Please design the brace that props a robot pedestal's side wall against its floor plate. Two stand on each side, so we need 2,400 a year.

The datum is the corner where the wall's outer face meets the top of the floor plate. The wall rises 1,084 mm from there, and the floor plate runs 210 mm outward. A fork-lift pocket lies in the same corner, along the wall: a tube 160 mm wide and 80 mm high with 8 mm outer corner radii. It passes straight through the brace's position and can't be interrupted.

When the arm reaches sideways, the foot of each brace carries up to 7 kN, up or down. A cloth skirt hangs outside, so leave no sharp corners toward it.

The pocket occupies the corner that a plain triangle would fill, so the brace straddles it: a flat plate with a 160 × 80 mm notch, one leg outside the tube and a long edge on the wall above it. The notch's inner corner has a 4 mm radius, smaller than the tube's 8 mm, so the plate seats on the tube's flats.

The outer leg is 40 mm wide and ends 200 mm from the wall, which leaves 10 mm of floor plate for the weld. In 10 mm S235 it sees 7,000 / (40 × 10) = 18 MPa. At the notch's corner the plate is about 45 mm across, more than the leg, and even a threefold peak of stress in the corner stays near 50 MPa.

The wall edge runs up to 700 mm, which spreads the load over 620 mm of weld. The sloping side has 10 mm radii at both ends for the skirt's sake. Laser cutting gives the whole outline in one pass, with no machining before welding.

The model, in build123d:

```python
"""Gusset."""

from math import hypot, radians, tan
from build123d import *

STOCK = 3
LEAD_IN = 0.8
PITCH = {3: 0.5, 4: 0.7, 5: 0.8, 6: 1, 8: 1.25, 10: 1.5, 12: 1.75, 16: 2, 20: 2.5}
TAP_DRILL = {3: 2.5, 4: 3.3, 5: 4.2, 6: 5, 8: 6.8, 10: 8.5, 12: 10.2, 16: 14, 20: 17.5}
PORT_PITCH = 1
WAYS = {"+X": Vector(1, 0, 0), "-X": Vector(-1, 0, 0), "+Y": Vector(0, 1, 0), "-Y": Vector(0, -1, 0), "+Z": Vector(0, 0, 1), "-Z": Vector(0, 0, -1)}


def point_of(cut, spot, deeper=0):
    place = list(spot)
    place.insert("XYZ".index(cut.way[1]), cut.level)
    return Vector(place) - WAYS[cut.way] * deeper


def mouths(cut, deeper=0):
    """A frame at each of a feature's places, with Z out of the metal."""
    return [Location(Plane(point_of(cut, spot, deeper), x_dir=WAYS["+Y" if "X" in cut.way else "+X"], z_dir=WAYS[cut.way])) for spot in cut.spots]


def spun(*profile):
    """A solid of revolution about Z from (radius, z) corners."""
    with BuildPart() as part:
        with BuildSketch(Plane.XZ):
            Polygon(*profile, align=None)
        revolve(axis=Axis.Z)
    return part.part


def ring(outside, inside, low, high):
    return spun((inside / 2, low), (outside / 2, low), (outside / 2, high), (inside / 2, high))


def room_of(cut):
    """The metal that a feature takes away, at its own origin."""
    if cut.kind == "flat":
        return Solid.make_box(*cut.d, 2 * STOCK, Plane((-cut.d[0] / 2, -cut.d[1] / 2, 0)))
    if cut.kind == "face":
        return ring(cut.d + 10, 0, 0, 2 * STOCK)
    r, floor = cut.d / 2, -cut.depth
    if cut.kind == "seat":
        return spun((0, floor), (r, floor), (r, -LEAD_IN), (r + LEAD_IN, 0), (0, 0))
    if cut.kind == "tap":
        core, drilled = TAP_DRILL[cut.d] / 2, floor - 3 * PITCH[cut.d]
        return spun((0, drilled - core * tan(radians(20))), (core, drilled), (core, floor), (r, floor), (r, 0), (0, 0))
    if cut.kind == "port" and cut.cored:
        core = (cut.d - PORT_PITCH) / 2
        return spun((0, -cut.cored), (core, -cut.cored), (core, floor), (r, floor), (r, 0), (0, 0))
    if cut.kind == "dowel":
        return spun((0, floor - 2 - r * tan(radians(20))), (r - 0.15, floor - 2), (r - 0.15, floor), (r, floor), (r, 0), (0, 0))
    return ring(cut.d, 0, floor, 0)


def machine(*cuts):
    """Takes these features out of the part that is being built."""
    if cuts:
        add([at * room for cut, room in zip(cuts, map(room_of, cuts)) for at in mouths(cut)], mode=Mode.SUBTRACT)


def outline(*corners):
    """A face from (x, y, corner radius) corners."""
    clockwise = sum(a[0] * b[1] - a[1] * b[0] for a, b in zip(corners, corners[1:] + corners[:1])) < 0
    with BuildSketch() as sketch:
        Polygon(*(corner[:2] for corner in corners[::-1 if clockwise else 1]), align=None)
        for radius in sorted({corner[2] for corner in corners} - {0}):
            vertices = sketch.vertices()
            fillet([min(vertices, key=lambda v: hypot(v.X - x, v.Y - y)) for x, y, r in corners if r == radius], radius)
    face = sketch.face()
    return face if face.normal_at().Z > 0 else -face


def plate(face, thickness, *cuts):
    with BuildPart() as part:
        extrude(face, thickness)
        machine(*cuts)
    return part.part


WALL = 10
POCKET_SIZE = (160, 80)
POCKET_WALL = 4


def gusset_face():
    wide, high = POCKET_SIZE
    return outline((0, high, 0), (wide, high, POCKET_WALL), (wide, 0, 0), (200, 0, 0), (200, high + 20, 10), (20, 700, 10), (0, 700, 0))


result = plate(gusset_face(), WALL)
```
